To change cutters, the operator presses a red ball and a pin stops the spindle from turning. Design that pin.

- Datum: the spindle's axis; distances run outward along the pin.
- The spindle is 46 mm thick. Its holes for the pin are 8.5 mm wide and end 15 mm from the axis. At rest the pin must clear the spindle by 2 mm.
- Guides: 8 mm bores at 26 to 36 mm and 67 to 72 mm. Between them is a chamber 11.5 mm wide. The outer guide is in a bush, which is screwed in over the pin once the spring and the pin are in place.
- A spring, 10.5 mm outside and 8.9 mm inside, stands on the chamber's floor at 37 mm. It is 26 mm long at rest and pushes the pin outward, with 5 N at rest and 12 N when pressed.
- The ball has an M8 thread 14.5 mm deep. Its face stands at 120 mm at rest.
- Load: 60 N·m from a spanner on the spindle (assumed).
- Dusty workshop; 120 a year.

Bending decides the material. The pin meets the spindle about 19 mm from the axis, so 60 N·m becomes 3.2 kN. From there to the first guide is 7 mm, which gives 3.2 kN x 7 mm / 49 mm³, about 450 MPa. Mild steel would bend; hardened and tempered 42CrMo4 does not.

The pin is 107 mm long and 7.95 mm thick, which leaves 0.05 mm of play in both guides. Its tip rests at 25 mm and has a 1 mm chamfer to find the hole. A stroke of 10 mm takes it to the hole's floor.

A collar, 11 mm across and 4 mm long, is turned in one piece with the pin. The spring pushes on its inner face. Its outer face meets the end of the chamber at 67 mm, which sets the rest position and keeps the pin from coming out.

Tip and shank are ground in line, because they run in two separate guides. Chrome plating resists rust and wear from the dust.

CAD program (build123d, mm):

```python
"""Lock pin."""

from functools import cache
from build123d import *

PLAY = 0.05  # running clearance of machined faces
PITCH = {4: 0.7, 5: 0.8, 6: 1, 8: 1.25, 10: 1.5, 12: 1.75, 16: 2}  # ISO 261 coarse threads
RUN_OUT_W = 3
LOCK_PIN_D = 8
LOCK_TIP = 25
LOCK_SPRING = (37, 63)
KNOB_X = 120
LOCK_ROOM_D = 11.5
LOCK_COLLAR_L = 4


def outline(plane, points):
    """A closed polygon on a plane; a third number rounds that corner."""
    with BuildSketch(plane) as sketch:
        with BuildLine():
            Polyline(*[p[:2] for p in points], close=True)
        make_face()
        for u, v, radius in (p for p in points if len(p) == 3):
            fillet(sketch.vertices().sort_by_distance((u, v, 0))[0], radius)
    return sketch.sketch


def turned(points, mode=Mode.ADD):
    """A profile of (diameter, z) points revolved about z."""
    revolve(outline(Plane.XZ, [(p[0] / 2, *p[1:]) for p in points]), Axis.Z, mode=mode)


def undercut(d, root, span):
    """(diameter, z) of a groove or, where the root is larger than d, of a collar."""
    return [(d, span[0]), (root, span[0]), (root, span[1]), (d, span[1])]


def run_out(d, pitch, shoulder, sense):
    """The groove at a thread's shoulder, as diameter, root and span."""
    return d, round(d - 1.5 * pitch - 0.05, 1), sorted((shoulder, shoulder + sense * RUN_OUT_W))


def groove(*grooves):
    for d, root, span in grooves:
        turned(undercut(2 * d, root, span), Mode.SUBTRACT)


def sleeve(outside, inside=None):
    """A turned piece from its outside and its bore, both listed upward."""
    turned([*outside, *reversed(inside or [(0, outside[0][1]), (0, outside[-1][1])])])


LOCK_SHANK, LOCK_STOP, KNOB_THREAD = LOCK_PIN_D - PLAY, LOCK_SPRING[1] + LOCK_COLLAR_L, (KNOB_X - 6, KNOB_X + 12)
LOCK_PIN = [(LOCK_SHANK - 2, LOCK_TIP), (LOCK_SHANK, LOCK_TIP + 1), *undercut(LOCK_SHANK, LOCK_ROOM_D - 0.5, (LOCK_SPRING[1], LOCK_STOP)),
            (LOCK_SHANK, KNOB_THREAD[0] - 1), (LOCK_PIN_D, KNOB_THREAD[0] - 1), (LOCK_PIN_D, KNOB_THREAD[1] - 1), (LOCK_PIN_D - 2, KNOB_THREAD[1])]
KNOB_RUN_OUT = run_out(LOCK_PIN_D, PITCH[LOCK_PIN_D], KNOB_THREAD[0], -1)


@cache
def make_lock_pin():
    with BuildPart() as pin:
        sleeve(LOCK_PIN)
        groove(KNOB_RUN_OUT)
    return pin.part


result = make_lock_pin()
```
